This is the deeper half of a toy-size gearmotor's housing; a lid closes it at plane z = 0. Places are (x forward, y up) in mm from the output shaft.

- Motor along x at y 10, z 0: 20.4 round, 15.4 over its flats, front face at x 28, 25.1 long, bosses 6.15 (front) and 10 x 2.3 (rear). Its shaft, 2 thick, runs from x 18.6 to 56.6.
- Shaft: 2.5 thick, leaving by either side; the lid's bearing is centred at z 5.6. Worst load 12 N at z -28.5.
- Steel pins, 1.5 thick, at (6.5, 7.6) and (16.2, 10), ending at z -10.5, fixed before the gears go on.
- Gear radii: 8.4 on the shaft, 8.4 and 6.9 on the pins. Hubs reach z -7.77.
- The output gear's hub ends at z -4.1 and must not touch the wheel at z -4.55.
- Two hull posts for 2 mm screws: tops at y 1.5, x -13.7 and 60.2, z -4.
- Ahead of x 11, stay above y -3.7.
- Keep the grease in.
- 100,000 a year.

Moulded ABS gives bearings, pin seats and feet in one shot. The shell is 1.2 mm thick and follows the motor and the gears in round lobes, open at z = 0 so that everything is laid in from one side.

The shaft runs in a plain bore of 2.7, which an outside boss lengthens to 4.6. With bearings 15.7 apart, the worst load puts 12 × 34.1 / 15.7 = 26 N on it, or 2.3 MPa, and that only at stall.

The pins are pressed 2.7 deep into bores of 1.49, with a 1 mm vent behind each. The crown gear turns in a round room of 14.4, which clears its rim by 0.3 and thins the shell there to 1.0.

Part of a collar round the shaft ends at z -4.25 and stops the output gear 0.15 below its place. It stands only on the side away from the neighbouring wheel.

Three bosses with short spigots locate the lid and take its screws. Two feet, 2 mm thick, rest on the posts. A slot over the motor's flat lets heat out.

CAD program (CadQuery, mm):

```python
"""Gear case."""

import math
import cadquery as cq

DRAFT = 0.6
LEAN = math.tan(math.radians(DRAFT))
PLAY = 0.2  # on the diameter of moulded running fits
END_PLAY = 0.15
PILOT_D = 1.6
CLEAR_D = 2.3
FLANGE_D = 5.8
BOSS_D = 4.2
RIB_T = 1.2
MOTOR_D = 20.4
MOTOR_L = 25.1
MOTOR_BOSS_D = 6.15
MOTOR_SHAFT_BACK = 3.5
MOTOR_TAIL_D = 10
MOTOR_TAIL_H = 2.3
CASE_WALL = 1.2
CASE_DEPTH = 9
CASE_EDGE_R = 0.7
MOTOR_FACE, MOTOR_UP, MOTOR_GAP = 28, 10, 0.1
END_CAP_D, END_CAP_HOLE_D = MOTOR_TAIL_D + 2 * (MOTOR_GAP + CASE_WALL), 3
CROWN_AT, CROWN_LOBE_R, GEAR_LOBE_R = (16.2, MOTOR_UP), 8.3, 10
CASE_SCREWS = [(24.6, 19), (-5, 10.8), (24.6, 1)]
SPIGOT_D = 3.5
SPIGOT_H = 0.8
CASE_WEBS = [(-20, 7.7), (-40, CASE_DEPTH), (20, 7.7)]  # bearing and depth of the web behind each screw's boss
CROWN_ROOM_D = 14.4  # the crown's rim runs clear of the wall through its bearing's play
VENT_AT, VENT_L, VENT_W = (39, 12.3), 8, 3.6
FOOT_X, FOOT_UP, FOOT_T, FOOT_W = (60.2, -13.7), 1.5, 2, 8
BEARING_D, BEARING_H = 5.5, 3.4  # greased plain bearings, under 1 MPa at 0.03 m/s
MODULE = 0.5
PINION_TEETH = 8
GEAR_TEETH = 32
OUTPUT_HUB_END = -4.1
PIN_D = 1.5
PIN_END = -10.5
PIN_BOSS_D = 4
PIN_PRESS, PIN_FLOOR, PIN_VENT_D = 0.01, 0.9, 1  # the pins are pressed into the case
SHAFT_D = 2.5
CENTRES = MODULE * (PINION_TEETH + GEAR_TEETH) / 2
OUTPUT_TO_CLUSTER = math.degrees(math.atan2(CROWN_AT[1], CROWN_AT[0]) + math.acos(math.hypot(*CROWN_AT) / 2 / CENTRES))
CLUSTER_AT = (CENTRES * math.cos(math.radians(OUTPUT_TO_CLUSTER)), CENTRES * math.sin(math.radians(OUTPUT_TO_CLUSTER)))


def polar(r, angle, about=(0, 0)):
    return about[0] + r * math.cos(math.radians(angle)), about[1] + r * math.sin(math.radians(angle))


def cone(at, z, r0, r1, h, way=-1):
    return cq.Workplane(obj=cq.Solid.makeCone(r0, r1, h, cq.Vector(*at, z), cq.Vector(0, 0, way)))


def boss(at, z, d, h, way=-1):
    """A drafted boss or core pin, d across at its tip."""
    return cone(at, z, d / 2 + h * LEAN, d / 2, h, way)


def bore(at, d, depth):
    """The core of a hole that runs down from the seam."""
    return cq.Workplane("XY", origin=(*at, 0)).circle(d / 2).extrude(-depth)


def lead_in(at, z, d, size):
    """Chamfers the mouth of a hole that runs along the z axis."""
    return cone(at, z, d / 2 + size, d / 2 - size, 2 * size)


def rod(x, d, length):
    """A cylinder on the motor's axis."""
    return cq.Workplane("YZ", origin=(x, MOTOR_UP, 0)).circle(d / 2).extrude(length)


def pad(x, y, depth, foot):
    """A block or rib from the seam down to depth that narrows from foot (length, width) by the draft."""
    length, width = foot
    lean = depth * LEAN
    return (
        cq.Workplane("XY")
        .wedge(length, depth, width, lean, lean, length - lean, width - lean, centered=(True, False, True))
        .rotate((0, 0, 0), (1, 0, 0), -90)
        .translate((x, y, 0))
    )


def case_body(inset):
    """The case as a solid, or what lies inset inside its skin."""
    h, gap, motor_mid = CASE_DEPTH - inset, MOTOR_GAP + CASE_WALL - inset, MOTOR_FACE + MOTOR_L / 2
    front = MOTOR_FACE - MOTOR_GAP - 0.1 - max(inset, CASE_WALL / 3)
    body = pad(motor_mid, MOTOR_UP, h, (MOTOR_L + 2 * gap + 0.2, 2 * MOTOR_D))
    body = body.intersect(rod(0, MOTOR_D + 2 * gap, 2 * motor_mid))
    end_cap = rod(motor_mid, END_CAP_D - 2 * inset, MOTOR_L).intersect(
        pad(motor_mid, MOTOR_UP, CASE_DEPTH, (MOTOR_L + 2 * (gap + MOTOR_TAIL_H) + 0.2, MOTOR_D))
    )
    body = body.union(end_cap)
    for at, r in (((0, 0), GEAR_LOBE_R), (CLUSTER_AT, GEAR_LOBE_R), (CROWN_AT, CROWN_LOBE_R)):
        lobe = boss(at, 0, 2 * (r - inset - h * LEAN), h)
        if not inset:
            lobe = lobe.faces("<Z").edges().fillet(CASE_EDGE_R)
        body = body.union(lobe)
    neck = pad((CROWN_AT[0] + front) / 2, MOTOR_UP, h, (front - CROWN_AT[0], 2 * (CROWN_LOBE_R - inset - 0.1)))
    if not inset:
        neck = neck.faces("<Z").edges("|X").fillet(CASE_EDGE_R)
    body = body.union(neck)
    return body.union(
        pad(CROWN_AT[0] / 2, MOTOR_UP - CROWN_LOBE_R / 2, h, (CROWN_AT[0], CROWN_LOBE_R - 2 * inset - 0.2))
    )


# The shell
case = case_body(0)
for at in CASE_SCREWS:
    case = case.union(boss(at, 0, BOSS_D, CASE_DEPTH))
case = case.cut(case_body(CASE_WALL))
for at in CASE_SCREWS:
    case = case.union(boss(at, -CASE_DEPTH, BOSS_D - 0.4, CASE_DEPTH, way=1))
case = case.cut(rod(MOTOR_FACE - 3, MOTOR_BOSS_D + 0.05, 4))
case = case.cut(rod(MOTOR_FACE + MOTOR_L, END_CAP_HOLE_D, MOTOR_SHAFT_BACK + 1))
vent = cq.Workplane("XY", origin=(*VENT_AT, -CASE_DEPTH)).slot2D(VENT_L, VENT_W).extrude(2, both=True)
case = case.cut(vent)

pin_end, seat, mouth = -PIN_END, PIN_D - PIN_PRESS, 0.2
for at in (CROWN_AT, CLUSTER_AT):
    case = (
        case.union(boss(at, -CASE_DEPTH, PIN_BOSS_D, pin_end + PIN_FLOOR - CASE_DEPTH))
        .cut(bore(at, seat, pin_end))
        .cut(bore(at, PIN_VENT_D, pin_end + PIN_FLOOR))
        .cut(lead_in(at, CASE_WALL - CASE_DEPTH, seat, mouth))
    )
case = (
    case.union(boss((0, 0), -CASE_DEPTH, BEARING_D, BEARING_H))
    .cut(bore((0, 0), SHAFT_D + PLAY, 2 * CASE_DEPTH))
    .cut(lead_in((0, 0), CASE_WALL - CASE_DEPTH, SHAFT_D + PLAY, 0.2))
)

case = case.cut(boss(CROWN_AT, 0, CROWN_ROOM_D, CASE_DEPTH - CASE_WALL))
for at, (toward, depth) in zip(CASE_SCREWS, CASE_WEBS):
    case = (
        case.union(boss(polar(BOSS_D / 2, toward, at), 0, RIB_T, depth))
        .union(cq.Workplane("XY", origin=(*at, 0)).circle(SPIGOT_D / 2).extrude(SPIGOT_H))
        .cut(boss(at, SPIGOT_H, PILOT_D - 0.15, CASE_DEPTH + SPIGOT_H))
    )

# Part of a collar keeps the output gear clear of the cluster
floor, top, r = CASE_WALL - CASE_DEPTH, OUTPUT_HUB_END - END_PLAY, SHAFT_D / 2 + 2 * PLAY
collar = [(r, floor), (r + 1.5, floor), (r + 1.4, top), (r + 0.1, top)]
case = case.union(
    cq.Workplane("XZ")
    .polyline(collar)
    .close()
    .revolve(200, (0, 0, 0), (0, 1, 0))
    .rotate((0, 0, 0), (0, 0, 1), OUTPUT_TO_CLUSTER + 80)
)

for x, root in zip(FOOT_X, (MOTOR_FACE + MOTOR_L + 0.8, CASE_WALL / 2 - GEAR_LOBE_R + 0.3)):
    tip = x + math.copysign(FLANGE_D / 2 + 0.3, x)
    foot = pad((root + tip) / 2, FOOT_UP + FOOT_T / 2, FOOT_W, (abs(tip - root), FOOT_T + FOOT_W * LEAN))
    hole = cq.Workplane("XZ", origin=(x, 0, -FOOT_W / 2)).circle(CLEAR_D / 2).extrude(-(2 * FOOT_T + FOOT_UP))
    case = case.union(foot).cut(hole)

# A web ties the end cap to the front foot
case = case.union(
    pad(MOTOR_FACE + MOTOR_L + MOTOR_TAIL_H, FOOT_UP + FOOT_T + 0.4, END_CAP_D / 4, (MOTOR_TAIL_H, 1.4))
)

result = case
```
